A small servo hangs under a vehicle's deck and turns a mast through gears. Each of its two ears is held by two M4 screws, 10 mm apart, that come up from below through 5.5 mm holes and stand 4.5 mm above the deck. The piece takes their threads there. It must need no spanner, because the servo's gear turns 7 mm above the deck, over two of the screws. It must also move with the servo while the gears are slid into mesh. On one side the servo's case rises through the deck, 4.55 mm from the screws' line. The gears push the servo sideways with up to 180 N, shared by four screws. The space is covered and greasy. Ten a year are needed.

Two loose nuts would each need holding in a gap where no tool fits. One bar with both threads holds itself: when one screw turns, the other stops the bar from turning with it.

The height comes from the gap. At 4.76 mm the bar leaves 2.2 mm under the gear, and the screws' 4.5 mm of thread lie wholly inside it, so no tip reaches the teeth. That is more than one screw diameter of thread. In stainless 304 it stands being screwed up again each time the mesh is set.

In plan it is 20 x 10 mm with 2 mm corners. The holes sit off centre, 4.2 mm from the edge that faces the servo's case, which leaves 0.35 mm there and puts the rest of the width on the deck. It is laser-cut, then drilled and tapped.

The model, in build123d:

```python
"""Nut bar."""

from build123d import *

SERVO_HOLES = (49.5, 10)
NUT_BAR, NUT_BAR_SIDE, NUT_BAR_T = (10, 20), 4.2, 4.76  # under the pan pinion, where no spanner fits
HIGH = (Align.CENTER, Align.CENTER, Align.MAX)


def drill(points, d, plane=Plane.XY, depth=None):
    """Holes in the piece being built: through it, or depth deep under the plane."""
    with Locations(*[plane.location * Pos(*p) for p in points]):
        if depth:
            Cylinder(d / 2, depth, align=HIGH, mode=Mode.SUBTRACT)
        else:
            Hole(d / 2)


with BuildPart() as bar:
    with BuildSketch():
        with Locations((NUT_BAR[0] / 2 - NUT_BAR_SIDE, 0)):
            RectangleRounded(*NUT_BAR, 2)
    extrude(amount=NUT_BAR_T)
    drill([(0, -SERVO_HOLES[1] / 2), (0, SERVO_HOLES[1] / 2)], 4)  # tapped

result = bar.part
```
